- Adjustable stop for the end of a tendon's sheath in a robotic hand. Moving it out takes up the tendon's slack.
- Adjustment: 6 mm, fine enough to set a 15 N standing pull, and it must stay put.
- It sits in a straight way through an aluminium block, at least 8 mm long. The way may be up to 3 mm in diameter and may be threaded.
- On it stands a ferrule: stem 1.62 mm, 6 long, sliding inside this part, and a 2.8 mm shoulder that rests on its end. A spring round the ferrule, 3.7 mm across, stands on the same end. The tendon runs through the middle.
- The sheath covers the outer end, so a tool can reach it only from the side.
- The next one can be as near as 4.2 mm, centre to centre.
- Thrust: 250 N at full grip, 340 N in a knock.
- 2,400 a year.

A hollow M3 x 0.5 screw with a nylon patch does the whole job: stepless, and open in the middle for ferrule and tendon. The bare thread holds a steady load, but at a 15 N standing pull it can work loose as grips come and go. The patch prevents that; it lies 6 to 8 mm from the head, where it is in the block at every setting. I turn it from 303 stainless, which cuts cleanly at this size and is strong enough for a thin wall.

The bore is 1.7 mm, 0.08 over the stem. That leaves a thin wall inside the thread's core, about 2.2 mm² of metal, so 340 N gives roughly 155 MPa in compression. A larger bore would eat that up quickly.

The thread reaches 10.5 mm from the head. With the screw turned out by 6 mm, 4.5 mm is still in the block.

The head is 4 mm across, enough to seat the spring and the most that the nearest neighbour allows, and 2 mm high. Two crossed 1 mm holes take a tommy pin from the side; with four mouths, each quarter turn moves the sheath by 0.125 mm.

The part in CadQuery (millimetres):

```python
"""Tensioner."""

import cadquery as cq

LEAD_IN = 0.3
WAY_D = 1.7
TENSIONER_D = 3
TENSIONER_THREAD = 10.5
TENSIONER_HEAD_D, TENSIONER_HEAD, TOMMY_D = 4, 2, 1

tensioner = (
    cq.Workplane("XY", origin=(0, 0, -TENSIONER_HEAD))
    .circle(TENSIONER_HEAD_D / 2)
    .extrude(TENSIONER_HEAD)
    .faces(">Z")
    .workplane()
    .circle(TENSIONER_D / 2)
    .extrude(TENSIONER_THREAD)
    .faces(">Z")
    .edges()
    .chamfer(LEAD_IN)
    .faces(">Z")
    .workplane()
    .hole(WAY_D)
)

for across in ("YZ", "XZ"):
    tommy = (
        cq.Workplane(across, origin=(0, 0, -TENSIONER_HEAD / 2))
        .circle(TOMMY_D / 2)
        .extrude(TENSIONER_HEAD_D, both=True)
    )
    tensioner = tensioner.cut(tommy)

result = tensioner
```
